This shaft turns both rotors of a two-pole switch by 56 degrees. It lies across a 12 mm control shaft; distances are from where their axes cross.

- An actuator on the control shaft has two jaws, 6.5 to 12.5 mm behind the crossing, out to radius 12.7. It turns 90 degrees. From its springs' dead centre, halfway, one jaw's flat face pushes through 45 degrees, evenly about the middle. Worst load: 880 N.
- Bearings, 15.5 to 17.5 mm to each side: bores of 25 mm and 11.2 mm, the small one on the jaws' loaded side. The case parts along this shaft's axis, so each bearing is in halves.
- Rotors: eight-tooth splines, 19 mm across and 4.5 mm deep, a plug at the large bore and a socket at the small one. At OFF, straight ahead lies midway between two teeth.
- Stop 2 degrees past each end, on the control shaft. Its bearing starts 12.5 mm ahead. Each throw brings about 2 J (estimate).
- Two covers have toes, 11.8 to 14.7 mm to each side, 6 mm wide, with flat tops 25.9 mm ahead. Free them at OFF only.
- Show the position in a slot in the lid, 33.5 mm ahead and 11.3 to 14.8 mm to the large bore's side: OFF at the bottom, ON at the top.
- 20,000 a year.

One part must turn the motion through a right angle, stop it, lock two covers and show the state. Die-cast zinc joins all this without fits that could work loose.

- **Frame:** two cheeks, 26 mm apart, are joined by crossbars, which leaves the middle free for the control shaft.
- **Peg:** 6 mm thick, it points at the crossing of the axes, so a jaw touches it along a line. To turn 45 degrees into 56 it leans atan(tan 22.5 / sin 28) = 41 degrees from the shaft. At its root, 880 N x 3.2 mm / 21.2 mm3 = 133 MPa.
- **Neck:** the bearing beside the peg takes most of its load, so a thin 11 mm neck there keeps friction low.
- **Stop:** the crossbars strike the control shaft 7 to 11.5 mm ahead, right beside its bearing, where it bends least. Endurance is to be tested.
- **Hooks:** they pass 0.4 to 0.6 mm over the toes. One carries a pointer to radius 38, about level with the lid's face at both ends of travel.

CAD program (CadQuery, mm):

```python
"""Working shaft."""

from math import atan, cos, degrees, radians, sin, tan
import cadquery as cq

DRAFT, DIE_DRAFT, WALL, PLAY = 0.6, 1.8, 2, 0.2
HALF = 17.5                     # half the width of a module
INNER = HALF - WALL
ACTUATOR_TURN = 90
ROTOR_TURN = 56
OVERRUN = 2
JOURNAL, SPLINE_DEPTH = 12.3, 4.5
HOOK_R, HOOK_SIDES, POINTER = (26.5, 31), (11.3, 14.7), 38  # the hooks over the covers' toes: radii and sides; the pointer's radius
ACTUATOR_R = 7.5
CONTROL_R = 6
CHEEK_R, CHEEK, CROSSBAR_Y, NECK_R, PEG_R = 15, HALF - SPLINE_DEPTH, 21.5, 5.5, 3
JAW_ANGLE = ACTUATOR_TURN / 4   # the jaws stand so far apart that the rotors wait until dead centre
PEG_SLOPE = degrees(atan(tan(radians(JAW_ANGLE)) / sin(radians(ROTOR_TURN / 2))))


def level(z):
    return cq.Workplane("XY", origin=(0, 0, z))


def polar(r, angle, aside=0):
    """The point r along a ray and aside to its left."""
    return r * cos(radians(angle)) - aside * sin(radians(angle)), r * sin(radians(angle)) + aside * cos(radians(angle))


def spline(z, play, phase, amount, angle):
    """The eight-tooth coupling between modules."""
    return (
        level(z)
        .circle(7.3 + play)
        .extrude(amount, taper=angle)
        .polarArray(7.5, phase, 360, 8)
        .rect(4 + 2 * play, 2.9 + play)
        .extrude(amount, taper=angle)
    )


def arms(y0, y1, length):
    """A pair of drafted bars along x, as thick as the hooks, one at each cheek."""
    y, z = (y0 + y1) / 2, sum(HOOK_SIDES) / 2
    return (
        cq.Workplane("YZ")
        .pushPoints([(y, z), (y, -z)])
        .rect(y1 - y0, HOOK_SIDES[1] - HOOK_SIDES[0])
        .extrude(length, taper=DRAFT)
    )


SPLINE_PHASE = 22.5 + ROTOR_TURN


def working_socket():
    return spline(HALF, PLAY, SPLINE_PHASE - ROTOR_TURN / 2, -SPLINE_DEPTH - 0.2, DRAFT)


def plug_core():
    return level(-HALF - SPLINE_DEPTH).circle(NECK_R - 2.5).extrude(SPLINE_DEPTH + WALL, taper=DIE_DRAFT)


def hook_throat():
    """The room under a hook, in which a cover's toe lies."""
    z = HOOK_SIDES[0] - 0.5
    start, arc = -ROTOR_TURN / 2 - 16, 85
    wedge = (
        level(z)
        .polyline([(0, 0), *(polar(2 * HOOK_R[0], start + arc * k / 2) for k in range(3))])
        .close()
        .extrude(8, taper=-1)
    )
    return (
        level(z)
        .circle(HOOK_R[0])
        .extrude(8, taper=-1)
        .cut(level(z).circle(CHEEK_R - 1).extrude(8, taper=1))
        .intersect(wedge)
    )


def make_working_shaft():
    """Drawn at mid travel, from where the axes cross: X points ahead, Y up, and Z along the shaft towards the large bearing. Two splined cheeks are joined by crossbars, which stop on the control shaft.
    Each cheek has a hook that locks a fuse cover, and one hook a pointer for the state of the contacts; greased"""
    stop = ROTOR_TURN / 2 + OVERRUN

    # the room between the cheeks, and the gap between the lower cheek and its spline
    room = (
        cq.Workplane("YZ")
        .polyline([(-20, -CHEEK - 0.25), (20, -CHEEK + 0.25), (20, CHEEK), (-20, CHEEK)])
        .close()
        .extrude(20, both=True, taper=-DRAFT)
    )
    z0, z1 = -HALF - PLAY, PLAY - INNER + 0.02
    gap = (
        cq.Workplane("YZ")
        .center(0, (z0 + z1) / 2)
        .rect(40, z1 - z0)
        .extrude(20, both=True, taper=-DRAFT)
    )
    body = (
        cq.Workplane("XY")
        .cylinder(2 * (INNER - PLAY), CHEEK_R)
        .union(level(0).circle(JOURNAL).extrude(HALF))
        .union(spline(-HALF, 0.05, SPLINE_PHASE - ROTOR_TURN / 2, 0.3 - SPLINE_DEPTH, 1))
        .cut(room)
        .cut(room.mirror("XZ"))
        .cut(gap)
    )

    # a thin neck bears the peg's load with little friction
    neck = level(-CHEEK - 1).circle(NECK_R).extrude(-SPLINE_DEPTH)

    # crossbars; they strike the control shaft only beside its bearing
    crossbar = (
        cq.Workplane("XY")
        .polyline([
            (0, 8.5),
            *(polar(r, stop, CONTROL_R - 0.05) for r in (7, 11.5)),
            (5.2, 15),
            (2.5, CROSSBAR_Y - 0.1),
            (0, CROSSBAR_Y),
        ])
        .close()
        .extrude(CHEEK + 0.5, both=True)
    )

    # the cheeks are as thick as the hooks where the crossbars join them
    thick = arms(0, 20, 20).intersect(cq.Workplane("XY").cylinder(2 * HALF, CHEEK_R))

    # the peg points at the crossing of the two axes, so that a jaw touches it along a line
    peg = (
        cq.Workplane("XY")
        .circle(PEG_R)
        .extrude(-25)
        .rotate((0, 0, 0), (0, 1, 0), PEG_SLOPE)
        .intersect(level(-ACTUATOR_R - 1).circle(CHEEK_R).extrude(ACTUATOR_R - CHEEK))
    )

    # hooks
    hooks = arms(-22.5, 5.5, POINTER).intersect(cq.Workplane("XY").cylinder(2 * HALF, HOOK_R[1]))
    pointer = (
        cq.Workplane("YZ")
        .center(0, sum(HOOK_SIDES) / 2)
        .rect(4, HOOK_SIDES[1] - HOOK_SIDES[0])
        .extrude(POINTER, taper=DRAFT)
    )

    throat = hook_throat()
    return (
        body
        .union(neck)
        .union(crossbar)
        .union(crossbar.mirror("XZ"))
        .union(thick)
        .union(peg)
        .union(hooks)
        .union(pointer)
        .cut(throat)
        .cut(throat.mirror("XY"))
        .cut(working_socket())
        .cut(plug_core())
    )


result = make_working_shaft()
```
